A pilot's board camera, up to 32 mm square and 20 g, has to look forward from between two 1.5 mm sheets that posts hold 37 mm apart; 1,000 brackets a year are needed. Both sheets have slots 6.1 × 1.6 mm, centred 15.5 mm either side of the centre line, and 5 mm posts stand 23 mm either side, with their axes 3.8 mm ahead of the slots. Camera boards have M2 holes on squares from 20 to 28 mm and lens holders up to 18 mm across, and the bracket must not rattle in flight.

The two sheets can hold the bracket by themselves, so it has four tabs and no screws. It is routed from 1.5 mm phenolic laminate, which leaves 0.55 mm between it and the posts ahead.

Against rattle, its middle is 37.1 mm high, 0.1 more than the gap. The deck's screws then spring both sheets against it. Close to the posts the sheets can't give, so its outer ends are only 36.6 mm high.

The tabs are 6 mm wide, a 0.1 mm slip fit, with 0.3 mm chamfers to find the slots. Reliefs of R0.8 beside them let the shoulders seat flat. Each tab ends flush with the sheet's far face.

A 20 mm opening clears the lens holder. Four diagonal slots, 2.2 mm wide, run from the 20 mm square to the 28 mm one, so one bracket fits every board in the range.

The model, in build123d:

```python
"""Camera bracket. Clamped between the middle plate and the deck; x runs across the frame, y up from the bracket's middle."""

import math
from build123d import *

PLATE_T = 1.5
POST_L = 37
M2_CLEAR = 2.2
LEAD_IN = 0.3  # chamfer on the tabs' corners
RELIEF_R = 0.8
BRACKET_HALF = 21
TAB_Y, TAB_W = 15.5, 6
BRACKET_SQUEEZE = 0.1  # between its tabs it is taller than the posts, so that both plates spring against it
BRACKET_EASE = 0.4  # beside the posts, where the plates can't give
LENS_D = 20  # a full circle round the bracket's middle
BOARD_SQUARE = (20, 28)  # board camera, M2 on 20 x 20 to 28 x 28

inner, outer = POST_L + BRACKET_SQUEEZE, POST_L - BRACKET_EASE
with BuildPart() as part:
    with BuildSketch() as sketch:
        Rectangle(2 * BRACKET_HALF, outer)
        Rectangle(2 * TAB_Y, inner)
        with GridLocations(2 * TAB_Y, 0, 2, 1):
            Rectangle(TAB_W, POST_L + 2 * PLATE_T)
        chamfer([v for v in sketch.vertices() if abs(v.Y) > inner / 2 + 1], LEAD_IN)
        for way, height in ((-1, inner), (1, outer)):
            with GridLocations(2 * (TAB_Y + way * (TAB_W / 2 + RELIEF_R)), height, 2, 2):
                Circle(RELIEF_R, mode=Mode.SUBTRACT)
    extrude(amount=PLATE_T)
    with BuildSketch():
        Circle(LENS_D / 2)
        with PolarLocations(sum(BOARD_SQUARE) / 4 * math.sqrt(2), 4, start_angle=45):
            SlotCenterToCenter((BOARD_SQUARE[1] - BOARD_SQUARE[0]) / math.sqrt(2), M2_CLEAR)
    extrude(amount=PLATE_T, mode=Mode.SUBTRACT)

result = part.part
```
